Four crank followers raise the decks of a pallet shuttle. Each needs a block under the deck that turns its circular path into a straight lift. That makes 800 blocks a year.

The datum is the follower's axis with the deck down. The deck beam's flat underside is 79.5 mm above it and takes screws from above. The follower is 32 mm in diameter and 14 mm wide, with 12.8 mm of it bearing. It swings 22.5 mm each way along the lane, and chain adjustment shifts its shaft by 7 mm more in total. It carries up to 5.7 kN, rolling under load at each lift.

With the deck up, the follower stands 22.5 mm above the shaft. A 21 mm socket must then pass the block to nuts 58.5 mm either side of the shaft, at its height. Grease and warehouse dust are present.

A 16 mm radius roller under 5.7 kN on 12.8 mm of contact presses with 0.418 x √(5,700 x 206,000 / (12.8 x 16)) = 1,000 MPa. Mild steel would roll out, so the block is 450 HB wear plate, 15 mm thick.

The slot is 32.4 mm high, 0.4 mm over the roller. Its centres lie 54 mm apart: 45 mm of swing, 7 mm of adjustment and 2 mm spare. The plate is laser-cut with stock left in the slot and on the top seat, and these are then milled.

The load passes through the solid part above the slot. The rail below only keeps the deck from lifting off, so 8.6 mm is enough. The foot's corners have a 25 mm radius; square ones would stand in front of the nuts when the deck is up. Two M8 threads in the top edge, 70 mm apart, pull the block against the beam.

CAD program (OpenSCAD, mm):

```openscad
// Slot block. At mid take-up the follower's axis is z; the slot's upper face rests on it. The round foot leaves the way to the nuts on either side of the shaft open.

$fn = 96;
eps = 0.01;

DECK_Z = 189; // underside
BEAM_H = 40;
TAKE_UP = [-1, 6]; // the cranks' shafts slide so far in slots to tension their chains
SLIDE = TAKE_UP[1] - TAKE_UP[0];
LIFT_Z = 92;
STROKE = 45;
THROW = STROKE / 2;
FOLLOWER_D = 32;
SLOT_BLOCK_W = 104;
SLOT_BLOCK_T = 15;
SLOT_BLOCK_RAIL = 9;
SLOT_PLAY = 0.4;
SLOT_BLOCK_SCREW = 35;
PITCH = [[3, 0.5], [4, 0.7], [5, 0.8], [6, 1], [8, 1.25], [10, 1.5], [12, 1.75]];
TAP_DRILL = [[3, 2.5], [4, 3.3], [5, 4.2], [6, 5], [8, 6.8], [10, 8.5]];
BLOCK_THREAD = 19;

SLOT_BLOCK_TOP = DECK_Z - BEAM_H - (LIFT_Z - THROW); // above the follower's axis
SLOT_BLOCK_FOOT = FOLLOWER_D / 2 + SLOT_BLOCK_RAIL; // below it
SLOT_SIZE = [STROKE + SLIDE + 2, FOLLOWER_D + SLOT_PLAY];

function drill_depth(screw, depth) = depth + 3 * lookup(screw, PITCH);

// Tapped hole that ends in the drill's point.
module blind_thread(screw, depth) {
    core = lookup(screw, TAP_DRILL) / 2;
    deep = drill_depth(screw, depth);
    rotate_extrude()
        polygon([
            [0, eps],
            [screw / 2, eps],
            [screw / 2, -depth],
            [core, -depth],
            [core, -deep],
            [0, -deep - core / tan(59)]
        ]);
}

module outline() {
    difference() {
        hull() {
            translate([-SLOT_BLOCK_W / 2, 0])
                square([SLOT_BLOCK_W, SLOT_BLOCK_TOP]);
            for (s = [-1, 1])
                translate([s * (SLOT_BLOCK_W / 2 - SLOT_BLOCK_FOOT), 0])
                    circle(SLOT_BLOCK_FOOT);
        }
        hull()
            for (s = [-1, 1])
                translate([s * SLOT_SIZE[0] / 2, -SLOT_PLAY / 2])
                    circle(d = SLOT_SIZE[1]);
    }
}

module block() {
    difference() {
        linear_extrude(SLOT_BLOCK_T)
            outline();
        for (s = [-1, 1])
            translate([s * SLOT_BLOCK_SCREW, SLOT_BLOCK_TOP, SLOT_BLOCK_T / 2])
                rotate([-90, 0, 0])
                    blind_thread(8, BLOCK_THREAD);
    }
}

block();
```
